One arm on each side of a delivery robot rocks about a cross axle, with a hub motor behind and a castor ahead. Sizes in mm from the pivot's centre.
- Pivot: two flanged bushes, 28 outside, flanges 35 x 1.5, on a journal 41.4 long.
- Motor shaft: 20 diameter, 170 behind, 28 up, with a flat on top 8 above its axis. A loose cap presses on the flat by two M6 x 20 screws, 38 apart lengthwise.
- Castor: swivel 128 ahead; its steel pad's top is 25.9 up, held by two M8 screws 40 apart lengthwise.
- Rubber buffer: 20 x 15, stud M6 x 10, 56 ahead, pressed 0.4 against a bar 25.4 wide whose underside is 52.1 up.
- Swing ±3.5°, the rising nose stopping on that bar, the dipping nose on the top edge of an upright 3 mm plate, 55 to 58 ahead and 22.4 up.
- Floor 29 below.
- Loads: tyre 0.8 kN, 60 outboard, or 1.8 on a sill, the nose stopped 58 ahead; castor 0.9 kN, 150 ahead in reverse.
- 600 a year.

The pivot bore and the shaft's seat must be parallel, or the wheel runs askew. I mill the arm from 6061-T6 and cut both from the same side in one clamping. At 600 a year that needs no pattern or die, and a weldment would have to be machined afterwards anyway.

The width is 38 mm: the journal less two bush flanges and 0.4 mm of play. The shaft lies in a half-round seat, open upward, so the motor drops in. The arm's top stays 0.5 mm below the shaft's flat, so the cap presses on the shaft and not on the arm.

The nose is 21.9 mm thick. Its top, at 47.8 mm, is set so that it meets the bar at 3.5°. The buffer sits in a 26 mm pocket, which gives it room to bulge and also makes the weakest section. Reversing, 0.9 kN at 94 mm is about 85 N m there, roughly 70 MPa, well below the alloy's yield.

Round the pivot the boss reaches down 24 mm, 5 clear of the floor.

The part in CadQuery (millimetres):

```python
"""Swing arm."""

import math
import cadquery as cq

CLEAR = {3: 3.4, 4: 4.5, 5: 5.5, 6: 6.6, 8: 9}  # ISO 273 clearance holes
PITCH = {3: 0.5, 4: 0.7, 5: 0.8, 6: 1, 8: 1.25, 12: 1.75}
WHEEL_D = 200
POST_Y = 226
CASTOR_Y = 298
CASTOR_H = 90
BEAM_W = 25.4
BEAM_H = 15.875
BEAM_TOP = 140
ARM_W = 38
ARM_L = 170
PIVOT_Z = 72
ARM_RISE = WHEEL_D / 2 - PIVOT_Z
ARM_REACH = CASTOR_Y - ARM_L
SWING = 3.5  # degrees each way: the motor shaft 10 mm up or down
SWING_COS, SWING_SIN = math.cos(math.radians(SWING)), math.sin(math.radians(SWING))
ARM_BOSS, ARM_BELLY, ARM_END, ARM_RAMP, ARM_FILLET = 24, 2, ARM_L + 32, 72, 30
NOSE_END, NOSE_RAMP, NOSE_FILLET, BEAM_REACH = ARM_REACH + 32, 42, 12, POST_Y - ARM_L  # ahead of the pivot
PAD_T, PAD_SCREWS = 7.94, 40
NOSE_UNDER = CASTOR_H + PAD_T - PIVOT_Z
BEAM_UNDER = BEAM_TOP - BEAM_H - PIVOT_Z
NOSE_TOP = round(BEAM_UNDER * SWING_COS - (BEAM_REACH + BEAM_W / 2) * SWING_SIN, 1)  # the rising nose meets the beam
BUFFER_H = 15
BUFFER_PRELOAD, BUFFER_POCKET = 0.4, 26  # pressed so far on a level floor; room for it to bulge
BUFFER_SEAT = round(BEAM_UNDER + BUFFER_PRELOAD - BUFFER_H, 1)
SHAFT_D = 20
SHAFT_FLAT = 8
CAP_SCREWS = 38
CAP_GAP = 0.5
CAP_TAP = 14
ARM_TOP = ARM_RISE + SHAFT_FLAT - CAP_GAP
BUSH_OD = 28
BUSH_T = 1.5
SIDES = (1, -1)  # left, right


def tapped(places, d, depth):
    """A blind thread below each current place, drilled three pitches deeper."""
    thread = places.circle(d / 2).extrude(-depth)
    drill = places.circle((d - PITCH[d]) / 2).extrude(-(depth + 3 * PITCH[d]))
    return thread.union(drill)


def arm_body():
    """The swing arm from the side, about its pivot: the nose for the castor, the tail for the motor."""
    corners = [(-NOSE_END, NOSE_UNDER), (-NOSE_RAMP, NOSE_UNDER), (-ARM_BOSS, -ARM_BOSS), (ARM_BOSS, -ARM_BOSS), (ARM_RAMP, ARM_BELLY), (ARM_END, ARM_BELLY),
               (ARM_END, ARM_TOP), (0, ARM_TOP), (-ARM_BOSS, NOSE_TOP), (-NOSE_END, NOSE_TOP)]
    radii = [3, NOSE_FILLET, *[ARM_FILLET] * 3, 3, 3, *[ARM_FILLET] * 2, 3]
    body = cq.Workplane("YZ").polyline(corners).close().extrude(ARM_W / 2, both=True)
    for (y, z), radius in zip(corners, radii):
        body = body.edges(cq.selectors.NearestToPointSelector((0, y, z))).fillet(radius)
    seat = (
        cq.Workplane("YZ")
        .center(ARM_L, ARM_RISE + SHAFT_D)
        .slot2D(3 * SHAFT_D, SHAFT_D, 90)
        .extrude(ARM_W, both=True)
    )  # seat of the motor shaft
    return body.cut(seat)


arm = arm_body()
for s in SIDES:
    side = cq.Workplane(cq.Plane((s * ARM_W / 2, 0, 0), (0, 1, 0), (s, 0, 0)))
    arm = arm.copyWorkplane(side).pushPoints([(0, 0)]).cskHole(BUSH_OD, BUSH_OD + 2 * BUSH_T, 90)  # H7 for the bushes

nose = cq.Workplane("XY", origin=(0, 0, NOSE_TOP))
arm = (
    arm.copyWorkplane(nose)
    .pushPoints([(0, -ARM_REACH + s * PAD_SCREWS / 2) for s in SIDES])
    .hole(CLEAR[8])
)

tail = cq.Workplane("XY", origin=(0, 0, ARM_TOP))
arm = arm.cut(tapped(tail.pushPoints([(0, ARM_L + s * CAP_SCREWS / 2) for s in SIDES]), 6, CAP_TAP))

arm = (
    arm.copyWorkplane(nose)
    .pushPoints([(0, -BEAM_REACH)])
    .cboreHole(6, BUFFER_POCKET, NOSE_TOP - BUFFER_SEAT)  # the buffer's seat and thread
)

result = arm
```
